The transistors on a robot's motor board need a way for their heat down to the motor housing, with no more than about 5 K per watt in the part itself. Zero is the housing's flat back; x runs outward from the motor's axis. Two M3 threads wait in the housing at x = 45, y = ±5 mm.

The hot components lie under the board between x = 19 and 33 mm, within y = ±9 mm. The board's underside is at 42.6 mm, the components hang 1.2 mm below it, and a soft pad 2 mm thick should be squeezed there by a quarter. In between stand a brake, Ø66 and 21 mm high, and a fixed plate whose top is at 36.6 mm and which reaches out to x = 26 within that width. Socket pins stick out under the board round x = 38. The motor's leads, up to 2.4 mm thick, come out of a slot in the housing's back, at x = 33.75 to 40.25 and y = ±7 mm, and turn off sideways as they rise beside the brake. Required: 400 a year.

The heat must climb down past a brake and over a plate, so the part is a post with an arm. All of it is one profile, 18 mm wide, milled from 6061-T6 for its conductivity.

The post stands at x = 41 to 49, which leaves 8 mm to the brake for the motor's leads and clears their slot by 0.75 mm, and two long M3 screws press it on the housing. The arm is 4 mm thick and stays at 36 mm under the socket's pins. It then steps up to a land of 14 × 18 mm at 39.9 mm. That leaves 1.5 mm to the components, which squeezes the 2 mm pad by a quarter. The land is 3 mm thick, because the plate below is only 0.3 mm away.

Arm and post add up to 0.020 / (167 × 0.000072) + 0.034 / (167 × 0.000126) = 3.3 K per watt. Three corners are rounded with R6.

CAD program (build123d, mm):

```python
"""Heat bridge. It takes the heat of the transistors and shunts from under the board, through a soft pad, to the motor housing and so to the link."""

from types import SimpleNamespace as Sizes
from build123d import *

CLEARANCE = {2.5: 2.9, 3: 3.4, 4: 4.5, 5: 5.5, 8: 9}
BOARD_T = 1.6
LARGE = dict(family="large", shaft=25, bore=20, nose=24, land=28, flats=22.5, ring_seat=23, tube=(18, 15), bearing=(37, 7), bearing_name="6805", inner_ring=28.8,
             hub=20, guide=(27, 4), guide_name="6704", nose_seal=(32, 4), land_seal=(35, 4), wave=(36.6, 31, 0.4, 60),
             m=3, brake_d=66, disc_t=3, pcd=58, back=5, rings=(44, 28), dowel=4, dowel_length=10, lip=2, pillar_af=5.5,
             board_d=86, board_hole=20, notch=10, lead_slot=(37, 14, 6.5), lead_r=38.5, core=2.4, loom=3.5, tie_y=32, anchor=(10, 10, -6), coil=12,
             sockets=dict(power_in=("XT30PW", -18, 12, 0), control_in=("PH5 side", 18, 19, 0), power_out=("XT30U", -8, -27, 0), control_out=("PH5", 8, -27, 0),
                          motor=("MR30", 38, 0, 90), brake=("GH2", -33, 0, 90), reader=("SH6", -30, 14, 90), thermistor=("SH2", 33.5, -14.5, 0),
                          wrist_out=("Nano-Fit 2", -8, -35, 0)))
PILLAR = 10
SHORT_PILLAR = 6
SHOULDER_T = 1.5
BOSS_WALL = 2.5
WAVE_HEIGHT = 1.4
RING_T = 4.5
RING_GAP = 0.5
CARRIER_T = 2
CARRIER_RIM = 3.5
ANCHOR_TAB = 6.5
ANCHOR_HEAD = 1.5
BRIDGE_WIDTH, BRIDGE_POST, BRIDGE_LAND, BRIDGE_ARM, BRIDGE_BEND = 18, (41, 49, 36), (19, 33), (3, 4), 6  # the heat bridge: x, x and height of its post, x and x of its land, thicknesses
BRIDGE_SCREWS = [(45, 5), (45, -5)]
BRIDGE_GAP = 2.7
TIE_SIZE = (2.5, 1)


def drive(**sizes):
    """The sizes of a drive, with the levels along its axis that follow from them."""
    d = Sizes(**sizes)
    d.spline_end = d.flange_t + d.spline_t
    d.inner_end = d.spline_end + d.inner_t
    d.outer_end = d.inner_end + d.lip
    d.cap_z = d.outer_end + d.hat_t
    d.housing_z = d.cap_z + d.cap_t
    d.seat_z = d.housing_z + d.housing_t
    d.stack_z = d.housing_z + d.overhang + 1
    d.back_z = d.stack_z + d.stack + d.overhang + 1
    d.brake_z = d.back_z + d.back
    d.boss_end = d.back_z + d.bearing[1] + WAVE_HEIGHT + SHOULDER_T
    d.brake_end = d.brake_z + d.brake_t
    d.ring_z = d.brake_end + RING_GAP
    d.shaft_end = d.ring_z + RING_T
    d.reader_z = d.brake_end + SHORT_PILLAR
    d.carrier_z = d.reader_z + BOARD_T + SHORT_PILLAR
    d.board_z = d.carrier_z + CARRIER_T + SHORT_PILLAR
    d.board_top = d.board_z + BOARD_T
    d.tube_end = d.board_top
    d.anchor_z = d.board_top + PILLAR
    d.front_bearing_z = d.housing_z - d.bearing[1]
    d.nose_z = d.front_bearing_z - 1 - d.land_seal[1]
    d.shaft_z = d.flange_t - d.nose_seal[1] + 0.5
    d.flange_d, d.housing_d, d.boss_d, d.hat_bore = d.spline_d + 4, d.stator + 5, d.bearing[0] + 2 * BOSS_WALL, d.race_d + 2
    d.mount_t, d.mount_bore = 2 * d.out_m, d.out_pcd - 3 * d.out_m
    d.out_head, d.tie_head, d.brake_head = d.out_screw - d.mount_t + 1, d.seat_z - d.m - 0.2, d.back_z + d.brake_screw
    d.brake_lead_r, d.reader_r, d.notch_r = d.pcd / 2 + 1.5, d.rings[0] / 2 + 2, d.board_d / 2 - d.notch / 4
    d.guide_ring, d.tab_y, d.bridged = d.hub + 2, d.anchor[2], d.size == 32  # only the largest drive's board needs a heat bridge
    d.cam_z, d.tie_z, d.carrier_side = d.flange_t + 1, d.anchor_z - ANCHOR_TAB + ANCHOR_HEAD + TIE_SIZE[0] / 2, d.pcd / 4 + CARRIER_RIM
    return d


D32 = drive(size=32, rated=137, peak=300, ring_d=142, ring_pcd=132, ring_m=5, ring_n=12, ring_screw=30, race_d=114, spline_d=110, pitch_d=81.3,
            out_pcd=100, out_m=5, out_n=12, out_screw=35, flange_t=5, spline_t=14, inner_t=17, hat_t=3.5, cap_t=2.5, housing_t=5.5, seat_t=7, tie_screw=12,
            stator=100, stack=15, overhang=6, rim=2.5, gap_d=75, rotor_bore=62, hub_holes=(12, 9), torque=2.4, amps=19, rpm=3100, brake_t=21, brake=2.5, brake_screw=25,
            grams=Sizes(spline=440, flex=160, cam=290, inner=590, outer=690, stator=505, rotor=177, brake=340), **LARGE)
UP = (Align.CENTER, Align.CENTER, Align.MIN)


def rods(diameter, z0, z1, spots=((0, 0),), plane=Plane.XY):
    """Cylinders from z0 to z1 over a plane: holes, bosses, core prints."""
    with BuildPart() as body:
        with Locations(*[(x, y, min(z0, z1)) for x, y in spots]):
            Cylinder(diameter / 2, abs(z1 - z0), align=UP)
    return [plane * solid for solid in body.part.solids()]


def bridge_outline(d):
    """In x and z from the back of the motor housing. The arm passes over the encoder carrier, and under the pins of the motor's socket."""
    (inner, outer, post), (start, end), (thin, thick), top = BRIDGE_POST, BRIDGE_LAND, BRIDGE_ARM, d.board_z - BRIDGE_GAP - d.brake_z
    with BuildSketch() as outline:
        Polygon((inner, 0), (outer, 0), (outer, post), (end + top - post, post), (end, top), (start, top), (start, top - thin), (end - thick - 1, top - thin),
                (end, post - thick), (inner, post - thick), align=None)
        for corner in ((end + top - post, post), (end - thick - 1, top - thin), (inner, post - thick)):
            fillet(outline.vertices().sort_by_distance(corner)[0], BRIDGE_BEND)
    return outline.sketch


d = D32

with BuildPart() as bridge:
    with BuildSketch(Plane.XZ):
        add(bridge_outline(d))
    extrude(amount=BRIDGE_WIDTH / 2, both=True)
    add(rods(CLEARANCE[d.m], 0, BRIDGE_POST[2], BRIDGE_SCREWS), mode=Mode.SUBTRACT)

result = bridge.part
```
